Ahead of each wheel of a rail cart, a sweep plate pushes loose things off the rail. Design what holds it to the frame.

- Datum: the side beam's inner face (x, negative toward the cart's middle) and a line 85 mm above the rail top. The beam's face reaches from 55 below that line to 72 above it; welding is possible.
- The sweep is 6.35 mm thick, with upright slots for two M8 x 16 screws at x -134.6 and -89.6, on that line. They are driven from the sweep's side.
- The wheel's flange turns 21 mm behind the sweep's rear face.
- Load: 500 N along the track, at rail-top height, 104 mm from the beam.
- 24 a year.

Only 21 mm lie between sweep and flange, and no spanner gets in there. The bracket is therefore the nut: a flat S235 plate, 7.94 mm thick, with two tapped M8 holes. It leaves 13 mm to the flange, and the screws stand out less than 2 mm behind it.

It is a plain laser-cut rectangle, 152.6 mm long and 70 mm high, welded by its short edge to the beam. The height leaves room for a weld above and below. It ends 18 mm beyond the farther screw.

The load bends the plate across its thin way: 500 N x 104 mm is 52 N m, or 71 MPa at the weld. It also twists it, since it acts 85 mm below the screws: 42.5 N m, about 31 MPa in shear. Both are modest for S235. The holes are drilled and tapped after cutting.

The model, in CadQuery:

```python
"""Sweep bracket. Drawn flat, from the side beam's inner face."""

import cadquery as cq

SKIN = 1.9
WIDTH = 1690
FRAME_X = WIDTH / 2 - SKIN
POST = 63.5
INNER_X = FRAME_X - POST
LUG_T = 7.94
SWEEP_SCREWS = (645, 690)

start = SWEEP_SCREWS[0] - 18 - INNER_X

bracket = (
    cq.Workplane("XY", origin=(start, 0, 0))
    .box(-start, 70, LUG_T, centered=(False, True, True))
    .faces(">Z")
    .workplane(origin=(0, 0, 0))
    .pushPoints([(x - INNER_X, 0) for x in SWEEP_SCREWS])
    .hole(8)
)

result = bracket
```
